A duct surrounds each propeller of a 250 g quadcopter that flies close to people. One part must suit all four corners. Datum: motor axis at the arm's flat underside, x toward the craft's middle, sizes in mm.

- It is clamped between the arm and an 18.5 mm motor by four M2 screws on a 9 mm circle, at 45° to x. The motor's clip needs a 4 mm hole.
- The propeller is 63.5 across and turns 12 to 16 below the motor's face.
- At the front corners a rubber foot, 7.4 across, hangs 1.2 below the arm at x = 19.5, y = 3.9 or −3.9.
- A foam band grips a 70 mm diameter, from 11.8 to 19.8 below the arm.
- The next duct's axis is 77.1 away.
- At the rear corners an upright post, 3.5 across, passes the duct's whole height at x = 34.7, y = 19.8 or −19.8.
- Thrust is 2.9 N upward. Side knocks must not easily bring the duct onto the propeller.
- 20,000 a year.

Twenty thousand equal parts with thin walls call for injection moulding, and the glass in PA6-GF30 stiffens the ring against knocks.

The bore is 34.15 mm in radius and leaves the blade tips 2.4 mm. The wall is 0.85 mm. Below the propeller the ring flares to a lip of 38 mm radius, 1.1 mm from its neighbour's, so a pushed ring finds support there. At the rear corners the lip clears the post by only 0.2 mm, so it can't grow, and a pushed ring may meet the post first.

Three spokes fork into six legs, each 2 mm wide at the top, which hold the ring at six places and leave the inlet open. The legs run on down the outside of the ring as 0.5 mm ribs under the foam.

The pad is 2 mm thick. It and the spokes' roots are flat underneath to 10 mm radius, so the motor seats without a step, and thrust only squeezes the pad. The inner spoke dips 1.4 mm, which clears the rubber foot by 0.2 mm. Side walls have draft so that the part leaves a two-plate mould.

The model, in CadQuery:

```python
"""Guard."""

import math

import cadquery as cq

MOTOR_PCD = 9  # motor face of 11xx to 14xx outrunners: four M2 on a 9 mm circle
MOTOR_RELIEF_D = 4  # room for the motor's shaft clip
M2_CLEAR = 2.2
DRAFT = 1
RING_R, RING_WALL = 35, 0.85  # the bore clears a 63.5 mm propeller by 2.4
RING_TOP, RING_BOTTOM = -13.8, -22
FLARE_TOP = -18.4  # where the ring opens into its bell mouth
LIP_R = 38  # a ring that is pushed aside bears on its neighbour's lip
PAD_R, PAD_BLEND = 8.4, 5
PAD_T, SEAT_R = 2, 10  # the underside is flat this far out: an 18.5 mm motor seats on it, and its leads run off along the inner spoke
SPOKES, SPOKE_W, SPOKE_H = 3, 4.2, 2.4
SPOKE_SLOT, SPOKE_SLOT_X = (9.5, 1.3), 15.2
FORK_X, FORK_R, LEG_W = 36, 11.9, 2  # each spoke forks into two legs round this circle
FORK_BLEND, FOOT_BLEND = 4, 1.2
KNEE_R, ARCH_MID, ARCH_END = 21, (29.3, -4.3), -11.3  # the legs' upper arch
UNDER_KNEE_R, UNDER_MID = 22, (29.3, -6.4)  # and their lower one
LEG_RIB = 0.5  # each leg runs on down the outside of the ring, under the foam
DIP_X, DIP, DIP_RAMP = 16, 1.4, 3  # the inner spoke dips under a damper's foot at its full depth
NEAR = 0.01

SLOPE = math.tan(math.radians(DRAFT))
BORE_R = RING_R - RING_WALL
FLARE_IN = BORE_R + (RING_TOP - FLARE_TOP) * SLOPE
FLARE_R = FLARE_TOP - RING_BOTTOM


def guard_inlet():
    """The room under the pad and the spokes, down to the ring's top, for the motor and the air."""
    return (
        cq.Workplane("XZ")
        .polyline([(BORE_R, RING_TOP), (0, RING_TOP), (0, -PAD_T), (SEAT_R, -PAD_T), (UNDER_KNEE_R, -SPOKE_H)])
        .threePointArc(UNDER_MID, (BORE_R, RING_TOP))
        .close()
        .revolve()
        .cut(spoke_dip(-PAD_T, DIP_X - DIP_RAMP / 2))
    )


def spoke_dip(level, foot_x):
    """All above a face of the inner spoke, which ramps down from its level to foot_x."""
    foot = (foot_x, level - DIP)
    return (
        cq.Workplane("XZ", origin=(0, FORK_R, 0))
        .polyline([(foot_x - 2 * DIP_RAMP, level + DIP), foot, (FORK_X, level - DIP), (FORK_X, level + DIP)])
        .close()
        .extrude(2 * FORK_R)
        .edges(cq.selectors.NearestToPointSelector((foot_x, 0, level - DIP)))
        .fillet(FOOT_BLEND)
    )


def guard_throat():
    """The duct: a drafted bore for the propeller that flares at the outlet."""
    flare, mouth = (FLARE_IN, FLARE_TOP), (FLARE_IN + FLARE_R, RING_BOTTOM)
    return (
        cq.Workplane("XZ")
        .polyline([mouth, (0, RING_BOTTOM), (0, RING_TOP), (BORE_R, RING_TOP), flare])
        .radiusArc(mouth, -FLARE_R)
        .close()
        .revolve()
    )


def guard_dome():
    """The outer form of the level spokes and their arched legs."""
    shoulder = (RING_R + LEG_RIB - (ARCH_END - RING_TOP) * SLOPE, ARCH_END)
    hem = (RING_R + LEG_RIB + (RING_TOP - RING_BOTTOM) * SLOPE, RING_BOTTOM)
    return (
        cq.Workplane("XZ")
        .polyline([shoulder, hem, (0, RING_BOTTOM), (0, 0), (KNEE_R, 0)])
        .threePointArc(ARCH_MID, shoulder)
        .close()
        .revolve()
    )


def guard_ring():
    """The outer form of the ring and its lip, with room above for the blends at the legs' feet."""
    top, lip_z = RING_TOP + FOOT_BLEND, RING_BOTTOM + RING_WALL
    flare, lip = (FLARE_IN + RING_WALL, FLARE_TOP), (FLARE_IN + FLARE_R, lip_z)
    return (
        cq.Workplane("XZ")
        .polyline(
            [
                lip,
                (LIP_R - RING_WALL * SLOPE, lip_z),
                (LIP_R, RING_BOTTOM),
                (0, RING_BOTTOM),
                (0, top),
                (RING_R - FOOT_BLEND * SLOPE, top),
                flare,
            ]
        )
        .radiusArc(lip, RING_WALL - FLARE_R)
        .close()
        .revolve()
    )


def guard_spider():
    """Plan of the pad and its three forked spokes."""
    inner, outer = 1.5 * PAD_R, FORK_X
    at_pad = cq.selectors.BoxSelector((-inner, -inner, -1), (inner, inner, 1))
    at_forks = cq.selectors.BoxSelector((-outer, -outer, -1), (outer, outer, 1)) - at_pad
    return (
        cq.Sketch()
        .parray(FORK_X, 0, 360, SPOKES)
        .circle(FORK_R + LEG_W)
        .reset()
        .parray(FORK_X / 2, 0, 360, SPOKES)
        .rect(FORK_X, SPOKE_W)
        .reset()
        .circle(PAD_R)
        .clean()
        .reset()
        .vertices(at_pad)
        .fillet(PAD_BLEND)
        .reset()
        .vertices(at_forks)
        .fillet(FORK_BLEND)
        .reset()
    )


spokes = (
    cq.Workplane("XY")
    .placeSketch(guard_spider())
    .extrude(RING_BOTTOM, taper=-DRAFT / 2)
    .polarArray(FORK_X, 0, 360, SPOKES)
    .circle(FORK_R)
    .cutBlind(RING_BOTTOM, taper=DRAFT / 2)
)
# The ring, blended at its top into the legs
ring = (
    spokes.union(cq.Workplane("XY", origin=(0, 0, RING_TOP)).circle(2 * RING_R).extrude(RING_BOTTOM))
    .edges()
    .filter(lambda e: abs(e.Center().z - RING_TOP) < NEAR and e.Length() < 4 * RING_R)
    .fillet(FOOT_BLEND)
    .intersect(guard_ring())
)
guard = (
    spokes.intersect(guard_dome())
    .union(ring)
    .cut(guard_inlet())
    .cut(guard_throat())
    .polarArray(SPOKE_SLOT_X, 360 / SPOKES, 360 / SPOKES, SPOKES - 1, fill=False)
    .slot2D(*SPOKE_SLOT)
    .cutBlind(-2 * PAD_T, taper=DRAFT / 2)
    .cut(spoke_dip(0, DIP_X))
    .pushPoints([(0, 0)])
    .hole(MOTOR_RELIEF_D)
    .polarArray(MOTOR_PCD / 2, 45, 360, 4)
    .hole(M2_CLEAR)
)

result = guard
```
